- Turns the push and pull of an air cylinder into the swing of a bag gripper's jaw.
- Datum: the jaw shaft's axis, with the jaw shut. Y is outward, Z up.
- Shaft: hexagonal, 27 mm across flats, with a flat facing down. The lever must stay at the middle of its length.
- Cylinder: a 12 mm clevis pin at (18, 95). The clevis is 26 mm high and points to the cylinder's pivot at (100, 86). Its slot is 16.4 mm wide, with its floor 27 mm from the pin.
- Motion: 40° per bag, 500 bags an hour. As the jaw opens, the pin moves inward, away from the cylinder's pivot.
- Worst load: 2,330 N along the cylinder, from air and end lock together, at 96 mm from the shaft.
- Dusty air, no lubrication.
- 400 a year, two to a robot.

2,330 N at 96 mm is 224 N m, and the load changes direction with every bag. A hexagonal hole carries this by shape, where a clamp could slip.

The lever is a flat profile cut from 16 mm C45 plate, which fits the clevis slot with 0.4 mm of play. The hexagon is broached 0.1 mm over size, so the lever slides along the shaft to its place. A set screw from below then fixes it and takes up the play.

Round the shaft the lever is 52 mm wide. Beside the hexagon's corners the section modulus is about 5,650 mm³, so the stress is 40 MPa. That is low enough for millions of strokes.

Toward the pin it tapers to a nose of 13 mm radius. With the jaw open, the lever's outer edge passes the corner of the slot's floor by less than 1 mm, so it can't be wider there. Zinc keeps rust away.

The lever turns 33° on the pin with every stroke. Bare steel on steel, dry and dusty at up to 12 MPa, would wear both. So the pin's hole is 14 mm H7, reamed after plating, and takes a dry-running plastic bush, 12 x 14 x 15 mm, pressed in 0.5 mm below each face. The bush bears up to 13 MPa, and can be changed when it wears. That leaves 6 mm of steel round the hole.

The model, in OpenSCAD:

```openscad
// Jaw lever, drawn flat: X is the brief's Y (outward), Y is its Z (up), and the thickness runs along the shaft from z = 0.

$fn = 192;

JAW_HEX = 27;
LEVER_PIN = [18, 95];
LEVER_T = 16;
PIN_HOLE = 14;  // H7 after plating, for a dry-running bush 12 x 14 x 15

PIN_BOSS = 13;  // radius
HEEL = [-26, -26];
FOOT = [26, -26];
SHOULDER = [-26, 16];
eps = 0.01;

function radial(centre, length, angle) = centre + length * [cos(angle), sin(angle)];

function heading(a, b) = atan2(b.y - a.y, b.x - a.x);

// An arc that turns the outline anticlockwise from one heading to another.
function arc(centre, r, before, after) =
    let (steps = ceil($fn * (after - before) / 360))
    [for (i = [0:steps]) radial(centre, r, before - 90 + (after - before) * i / steps)];

// The arc that rounds a convex corner between two headings.
function corner(at, r, before, after) =
    arc(radial(at, r / cos((after - before) / 2), (before + after) / 2 + 90), r, before, after);

module hexagon(flats) {
    circle(d = flats / cos(30), $fn = 6);
}

module lever_outline() {
    // The two long sides are tangent to the boss round the pin.
    rising = heading(FOOT, LEVER_PIN) - asin(PIN_BOSS / norm(LEVER_PIN - FOOT));
    falling = heading(LEVER_PIN, SHOULDER) + asin(PIN_BOSS / norm(LEVER_PIN - SHOULDER)) + 360;
    polygon(concat(
        corner(HEEL, 14, -90, 0),
        corner(FOOT, 14, 0, rising),
        arc(LEVER_PIN, PIN_BOSS, rising, falling),
        corner(SHOULDER, 30, falling, 270)
    ));
}

module jaw_lever() {
    difference() {
        linear_extrude(LEVER_T) lever_outline();
        translate([0, 0, -eps]) linear_extrude(LEVER_T + 2 * eps) {
            hexagon(JAW_HEX + 0.1);
            translate(LEVER_PIN) circle(d = PIN_HOLE);
        }
        translate([0, 0, LEVER_T / 2]) rotate([90, 0, 0]) cylinder(d = 8, h = 27);  // set screw
    }
}

jaw_lever();
```
